Rear end cover of an 86 mm square stepper motor, 5,000 a year. Origin: shaft axis at the stack's rear face, z rearwards, in mm.

- Stack bore 48.2; the rotor runs in it with 0.1 of air. Its end ring stops at z = −4.4, with a 30 hub to z = −1.9.
- Four M4 tie screws from the front, at (−24.4, 38.2) and quarter turns, reach z = 6.5.
- Bearing 35 outside, z = 0.2 to 11.2. A shim and spring behind it need 4.8 and push with 100 N.
- Coil ends and a board, round a 50.8 opening and within an octagon 37.8 to its flats, reach z = 13.3; wire tails within 32 of the axis reach z = 14.3. A 9.6 square header at (−29.6, 12.2), set along the radius and with a latch ramp 1.4 proud on its outer side, passes out rearwards.
- Encoder: seat at z = 21, centring boss 18 diameter and 3.5 long, two M3 screws on a 46 circle.
- A plate with a 52 bore lies at z = 19: four M3 screws at (34.6, 14.3) and quarter turns.
- Four M5 screws on a 69.6 square pull a housing on.

Earth current passes from plate to stack.

Everything here hangs on one axis, because the air gap is only 0.1 mm. A 48.21 mm spigot registers in the stack's bore. The 35 mm bearing seat and the 18 mm encoder bore are held to it within 0.012 and 0.02 mm.

At 5,000 a year the body is die cast in A380, with an eight-sided room for the coil ends and cored ribs. Painting comes before machining, so the cut faces stay bare and carry the earth.

The seat's floor at z = 16 leaves exactly the 4.8 mm for shim and spring. Behind it a boss 2 mm high does two jobs: its outside, 51.95 mm, centres the plate, and its face carries the encoder at z = 21. A window of 12.6 x 12 mm lets the header through, just clear of the boss.

The M4 threads are 8 mm deep for 6.5 mm of screw. Only the 9 mm flange is a full square; ahead of it the corners are scalloped, so the M5 screws go in from the front.

CAD program (build123d, mm):

```python
"""Rear bell."""

import functools
import math
from build123d import *

FRAME, CORNER_R = 86, 7
HALF = FRAME / 2
MOUNT_SQUARE = 69.6
SCALLOP_R, RIB_R = 5.5, 4.3
TIE_AT = (-24.4, 38.2)
POLES = 8
POLE_PITCH = 360 / POLES
BORE = 48.2
STATOR_DIMPLE = (-TIE_AT[0], TIE_AT[1])
SOCKET_ANGLE = 3.5 * POLE_PITCH
BEARING_D = 35
STOCK, DRAFT_OUT, DRAFT_IN, ROOT_R, LEAD_IN = 0.5, 1.5, 3, 1, 0.4
ROOM, ROOM_R, RIB_CORE = 38.8, 4, 5.5  # eight-sided room for the coil ends, and cores in the ribs
SPIGOT_D, SPIGOT_L, SPIGOT_RUN_OUT, RELIEF_D, RELIEF_DEPTH = BORE + 0.01, 2, 0.6, 27, 0.5  # k6 in the honed bore
REAR_L, REAR_FLANGE, CAP_HOLE = 19, 9, 5.5
REAR_FLOOR, REAR_SEAT = 16, 16
BOSS_D, BOSS_BORE, BOSS_H, ENCODER_CIRCLE = 52, 32, 2, 46  # the encoder's base lies on this ring
BOSS_PLAY = 0.05
ENCODER_PILOT = 18
WINDOW_SPAN, WINDOW_W, WINDOW_R, WINDOW_DEPTH = (26.3, 38.9), 12, 2.2, 4.5  # for the ring board's header
PLATE_SCREW_AT, PLATE_PAD_H = (34.6, 14.3), 2
TIE_TAP = (4, 0.7, 8, 11)
ENCODER_TAP = (3, 0.5, 6, 7.5)
UPWARD = (Align.CENTER, Align.CENTER, Align.MIN)
DOWNWARD = (Align.CENTER, Align.CENTER, Align.MAX)


def slope(degrees):
    return math.tan(math.radians(degrees))


def turned(point, degrees):
    c, s = math.cos(math.radians(degrees)), math.sin(math.radians(degrees))
    return (point[0] * c - point[1] * s, point[0] * s + point[1] * c, *point[2:])


def four(point):
    return [turned(point, 90 * k) for k in range(4)]


MOUNT_HOLES = four((MOUNT_SQUARE / 2, MOUNT_SQUARE / 2))
ENCODER_SCREWS = [(ENCODER_CIRCLE / 2, 0), (-ENCODER_CIRCLE / 2, 0)]


def level(z):
    return Plane.XY.offset(z)


def rim(part, z):
    """The edges that lie flat at height z."""
    return [e for e in part.edges() if abs(e.bounding_box().min.Z - z) < 1e-3 and abs(e.bounding_box().max.Z - z) < 1e-3]


def half_section(points):
    """A closed outline of (radius, z), to be revolved about z."""
    with BuildSketch(Plane.XZ) as section:
        with BuildLine():
            Polyline(points, close=True)
        make_face()
    return section.sketch


def tapped_holes(tap, places):
    """Blind holes that run into -z of each place: the thread at its major diameter, then the tap drill."""
    d, pitch, thread, drilled = tap
    core = (d - pitch) / 2
    with BuildPart() as hole:
        revolve(half_section([(0, 0), (d / 2, 0), (d / 2, -thread), (core, -thread), (core, -drilled), (0, -drilled - core * slope(20))]), Axis.Z)
    return [place * hole.part for place in places]


def from_front(points, z):
    return [Location((x, y, z), (180, 0, 0)) for x, y in points]


def from_rear(points, z):
    return [Location((x, y, z)) for x, y in points]


def stack_outline():
    """The frame's square, its corners scalloped round the mounting screws."""
    side = MOUNT_SQUARE / 2 - SCALLOP_R
    with BuildSketch() as outline:
        Rectangle(FRAME, FRAME)
        with PolarLocations(0, 4), Locations((side, side)):
            Rectangle(HALF, HALF, align=Align.MIN, mode=Mode.SUBTRACT)
        fillet([v for v in outline.vertices() if max(abs(v.X), abs(v.Y)) < HALF - 1], SCALLOP_R)
        fillet([v for v in outline.vertices() if max(abs(v.X), abs(v.Y)) > HALF - 0.1], RIB_R)
    return outline.sketch


def coil_room(mouth, floor, pads=()):
    """The cast hollow of a bell, between its rim and its bearing hub."""
    way = math.copysign(1, floor - mouth)
    tip, depth = mouth - way * SPIGOT_L, abs(floor - mouth)
    hub = SPIGOT_D / 2 + STOCK
    with BuildPart() as room:
        with BuildSketch(level(mouth)) as outline:
            RegularPolygon(ROOM, POLES, major_radius=False, rotation=POLE_PITCH / 2)
            fillet(outline.vertices(), ROOM_R)
        extrude(amount=depth, dir=(0, 0, way), taper=DRAFT_IN)
        revolve(half_section([(0, tip), (hub, tip), (hub + (depth + SPIGOT_L) * slope(DRAFT_OUT), floor), (0, floor)]), Axis.Z, mode=Mode.SUBTRACT)
        fillet(rim(room, floor), ROOT_R)
        for pad in pads:
            add(pad, mode=Mode.SUBTRACT)
    return room.part


def hub_end(mouth, floor):
    """The part of the cast hub that stands beyond the rim, and the core of its bearing seat."""
    way = math.copysign(1, floor - mouth)
    tip, hub, seat = mouth - way * SPIGOT_L, SPIGOT_D / 2 + STOCK, BEARING_D / 2 - STOCK
    with BuildPart() as end:
        revolve(half_section([(0, tip), (hub, tip), (hub + SPIGOT_L * slope(DRAFT_OUT), mouth), (0, mouth)]), Axis.Z)
    with BuildPart() as core:
        revolve(half_section([(0, tip), (seat, tip), (seat - abs(floor - tip) * slope(2), floor), (0, floor)]), Axis.Z)
        fillet(rim(core, floor), ROOT_R)
    return end.part, core.part


def spigot_cut(rim_z, way):
    """What the lathe takes from a bell's rim, spigot and hub end; way points into the bell."""
    r, tip = SPIGOT_D / 2, rim_z - way * SPIGOT_L
    far, run_out = tip - way * 2, rim_z + way * SPIGOT_RUN_OUT
    return half_section([(0, far), (0, tip), (r - LEAD_IN, tip), (r, tip + way * LEAD_IN), (r, run_out), (ROOM - 5, run_out), (ROOM - 5, rim_z), (FRAME, rim_z), (FRAME, far)])


def seat_cut(tip, floor, hole, through):
    """A bearing seat, the relief under the inner ring and the shaft's hole."""
    way, r = math.copysign(1, floor - tip), BEARING_D / 2
    relief = floor + way * RELIEF_DEPTH
    return half_section([(0, tip), (r + LEAD_IN, tip), (r, tip + way * LEAD_IN), (r, floor), (RELIEF_D / 2, floor), (RELIEF_D / 2, relief),
                         (hole / 2, relief), (hole / 2, through), (0, through)])


def cored_leads(places, d, depth, taper=DRAFT_IN, tip=0):
    """Tapered holes that the die's pins leave."""
    with BuildPart() as pin:
        Cone(d / 2 - depth * slope(taper), d / 2, depth, align=DOWNWARD)
        if tip:
            fillet(rim(pin, -depth), tip)
    return [place * pin.part for place in places]


def rear_bell_pins():
    return cored_leads(from_front(four(STATOR_DIMPLE), -STOCK), RIB_CORE, 16, 2, ROOT_R) + cored_leads(from_front(four(TIE_AT), -STOCK), 3.1, 9)


@functools.cache
def rear_bell_casting():
    """Parted in front of the flange; z = 0 is the face that meets the stack."""
    parting, boss = REAR_L - REAR_FLANGE, BOSS_D / 2 + STOCK
    with BuildPart() as pads:
        with Locations(from_front(four(PLATE_SCREW_AT), REAR_FLOOR)):
            Cone(4.5, 4, PLATE_PAD_H, align=UPWARD)
    neck, room, (hub, seat) = stack_outline(), coil_room(-STOCK, REAR_FLOOR, pads.solids()), hub_end(-STOCK, REAR_SEAT - STOCK)
    with BuildPart() as bell:
        with BuildSketch(level(parting)):
            RectangleRounded(FRAME, FRAME, CORNER_R)
        extrude(amount=REAR_FLANGE + STOCK, taper=DRAFT_OUT)
        extrude(level(parting) * neck, parting + STOCK, dir=(0, 0, -1), taper=DRAFT_OUT)
        revolve(half_section([(0, REAR_L), (boss + 1.3, REAR_L), (boss + 0.1, REAR_L + STOCK + 0.7), (boss, REAR_L + BOSS_H + STOCK), (BOSS_BORE / 2 + 1, REAR_L + BOSS_H + STOCK),
                              (BOSS_BORE / 2 - 1, REAR_L + STOCK), (0, REAR_L + STOCK)]), Axis.Z)
        add(hub)
        add([room, seat, *rear_bell_pins()], mode=Mode.SUBTRACT)
        add(cored_leads(from_rear(MOUNT_HOLES, REAR_L + STOCK), CAP_HOLE - STOCK, REAR_FLANGE + STOCK), mode=Mode.SUBTRACT)
        add(cored_leads(from_rear(four(TIE_AT), REAR_L + STOCK), RIB_CORE, 6, tip=ROOT_R), mode=Mode.SUBTRACT)
    return bell.part


casting, boss, top = rear_bell_casting(), (BOSS_D - BOSS_PLAY) / 2, REAR_L + BOSS_H
with BuildPart() as bell:
    add(casting)
    revolve(half_section([(0, top), (boss - LEAD_IN, top), (boss, top - LEAD_IN), (boss, REAR_L), (FRAME, REAR_L),
                          (FRAME, top + 2), (0, top + 2)]), Axis.Z, mode=Mode.SUBTRACT)
    revolve(spigot_cut(0, 1), Axis.Z, mode=Mode.SUBTRACT)
    revolve(seat_cut(-SPIGOT_L, REAR_SEAT, ENCODER_PILOT, top), Axis.Z, mode=Mode.SUBTRACT)
    with Locations(from_rear(MOUNT_HOLES, REAR_L)):
        Hole(CAP_HOLE / 2, REAR_FLANGE + 1)
    with BuildSketch(level(REAR_L)):
        with PolarLocations(sum(WINDOW_SPAN) / 2, 1, SOCKET_ANGLE):
            RectangleRounded(WINDOW_SPAN[1] - WINDOW_SPAN[0], WINDOW_W, WINDOW_R)
    extrude(amount=-WINDOW_DEPTH, mode=Mode.SUBTRACT)
    with Locations(from_rear(four(PLATE_SCREW_AT), REAR_L)):
        Hole(3 / 2, REAR_L - REAR_FLOOR + PLATE_PAD_H + 1)
    add(tapped_holes(TIE_TAP, from_front(four(TIE_AT), 0)), mode=Mode.SUBTRACT)
    add(tapped_holes(ENCODER_TAP, from_rear(ENCODER_SCREWS, top)), mode=Mode.SUBTRACT)

result = bell.part
```
